A pair of thrust bearings in the end housing of a linear module has to be held in its seat against 341 N, and the same piece carries two rubber end stops. With the screw axis as datum, the outer rings are 22 mm across and stand 0.2 to 0.7 mm out of the housing, a 13.5 mm spacer, 4 mm long, turns just in front of them, M3 threads lie on 24 mm across by 18 mm high, and the stops, with barbed stems 3.5 mm long, belong 15 mm each side and 3 mm below. It sits in a channel 40 mm wide whose floor is 17 mm below the axis, the slider comes right up to the stops so nothing else may project toward it, and the yearly need is 3,000.

Clamping across a gap bends the piece, so I choose S355 steel, 4 mm thick, rather than aluminium. The outline and holes are flat work: laser cut, then drilled and countersunk, and blackened.

It measures 39 x 28 mm, which leaves 0.5 mm to each channel wall and 3 mm to the floor. The 18.5 mm bore overlaps the nearer outer ring by 1.75 mm and clears the rotating spacer by 2.5 mm all round. The plate touches only that ring and never the housing, so the screws' force goes into the bearings.

Four countersunk M3 screws share the thrust at about 85 N each, and their heads lie flush, out of the slider's way. The 4 mm thickness also takes the 3.5 mm stop stems, so their tips do not reach the housing. Their 3.8 mm holes squeeze the barbs.

The part in OpenSCAD (millimetres):

```openscad
// Bearing retainer.
//
// The screw axis runs along x at y = 0, z = 23, and z is up. The face at x = 0 looks toward the slider, the one at x = 4 lies on the bearing.

$fn = 96;
eps = 0.01;

CLEAR_3 = 3.4;
AXIS_H = 23;  // height of the screw's axis above z = 0, the module's seating face
RETAINER_W = 39;
RETAINER_H = 28;
RETAINER_T = 4;
RETAINER_R = 3;
RETAINER_BORE_D = 18.5;
RETAINER_HOLES = [24, 18];
SINK_D = 6.9;
STEM_HOLE_D = 3.8;
BUMPER_Y = 15;
BUMPER_Z = 20;
SIDES = [1, -1];
BUMPERS = [for (side = SIDES) [side * BUMPER_Y, BUMPER_Z]];
RETAINER_SCREWS = [for (a = SIDES, b = SIDES)
    [a * RETAINER_HOLES[0] / 2, AXIS_H + b * RETAINER_HOLES[1] / 2]];

module rounded_rectangle(w, h, r) {
    offset(r = r)
        square([w - 2 * r, h - 2 * r], center = true);
}

// A through hole from z = 0 up, with a 90 degree countersink at z = 0.
module countersink_hole(d, sink_d, depth) {
    translate([0, 0, -eps]) {
        cylinder(d = d, h = depth + 2 * eps);
        cylinder(r1 = sink_d / 2 + eps, r2 = 0, h = sink_d / 2 + eps);
    }
}

module plate() {
    difference() {
        linear_extrude(RETAINER_T)
            translate([0, AXIS_H])
                difference() {
                    rounded_rectangle(RETAINER_W, RETAINER_H, RETAINER_R);
                    circle(d = RETAINER_BORE_D);
                }
        for (p = RETAINER_SCREWS)
            translate(p)
                countersink_hole(CLEAR_3, SINK_D, RETAINER_T);
        for (p = BUMPERS)
            translate([p[0], p[1], -eps])
                cylinder(d = STEM_HOLE_D, h = RETAINER_T + 2 * eps);
    }
}

// The profile's x runs along y, its y along z, and its thickness along x.
rotate([90, 0, 90])
    plate();
```
